A carbon filter in a fume enclosure seals on a thin steel floor through a foam gasket, and along each long side something must keep that floor flat between the clamping posts. Measured from the filter's middle, the gasket ends at 135 mm and is 470 mm long, the filter's side stands at 137.6 mm and widens to 140 mm from 41 mm above the floor, two hexagonal posts, 8.1 mm across corners, rise at 155 mm, 150 mm to either side of the centre line, and other parts begin at 179 mm. The gasket is squeezed by 2.2 mm and presses on the floor with about 0.75 N per mm of length, from an assumed 50 kPa on 15 mm that is to be tested; 800 pieces a year will sit in air drawn from solvent work.

Stiffness is the whole task, and height gives it cheaply. The rail is an angle of 1.2 mm DC01 steel, laser cut and bent once, with a 30 mm flange spot-welded to the floor and an upright 25 mm high. It is powder coated with the floor.

The angle's second moment of area is about 3,900 mm⁴; the flange alone, as a flat strip, has 30 x 1.21³ / 12 = 4.4 mm⁴. Between posts 300 mm apart it bends by 5 x 0.75 x 300⁴ / (384 x 210,000 x 3,900) = 0.1 mm, little beside the gasket's 2.2 mm squeeze.

The upright stands at 139 mm, as near the gasket as the filter allows, with 1.4 mm between filter and upright. It ends well below the height where the filter widens.

The flange points away from the filter and so runs under the posts. Two 12 mm holes let them through with 2 mm to spare. The rail is 540 mm long and passes both ends of the gasket.

The part in build123d (millimetres):

```python
"""Filter rail."""

from build123d import *

SHEET = 1.21
POST_PITCH = (310, 300)
RAIL_X, RAIL_L, RAIL_H = 139, 540, 25  # the rails keep the gasket's seat flat
SIDES = (-1, 1)


def grid(x_pitch, y_pitch):
    return [(i * x_pitch / 2, j * y_pitch / 2) for i in SIDES for j in SIDES]


def folded(points, radii=None, t=SHEET):
    """The section of a bent sheet, which lies to the left of the line through the points; radii are inside ones."""
    face = [Vector(p) for p in points]
    lefts = [Vector(a.Y - b.Y, b.X - a.X).normalized() for a, b in zip(face, face[1:])]
    back = [p + (a + b) * t / (1 + a.dot(b)) for p, a, b in zip(face, lefts[:1] + lefts, lefts + lefts[-1:])]
    with BuildSketch() as section:
        Polygon(*face, *back[::-1], align=None)
        for p, q, a, b, radius in zip(face[1:], back[1:], lefts, lefts[1:], radii or [round(t, 1)] * 4):
            outer, inner = (p, q) if a.cross(b).Z > 0 else (q, p)
            fillet(section.vertices().sort_by_distance(inner)[0], radius)
            fillet(section.vertices().sort_by_distance(outer)[0], radius + t)
    return section.sketch


with BuildPart() as rail:
    extrude(Plane.XZ * folded([(RAIL_X, RAIL_H), (RAIL_X, 0), (RAIL_X + RAIL_H + 5, 0)]), RAIL_L / 2, both=True)
    with Locations(*grid(*POST_PITCH)):
        Hole(6)  # the posts stand through it

result = rail.part
```
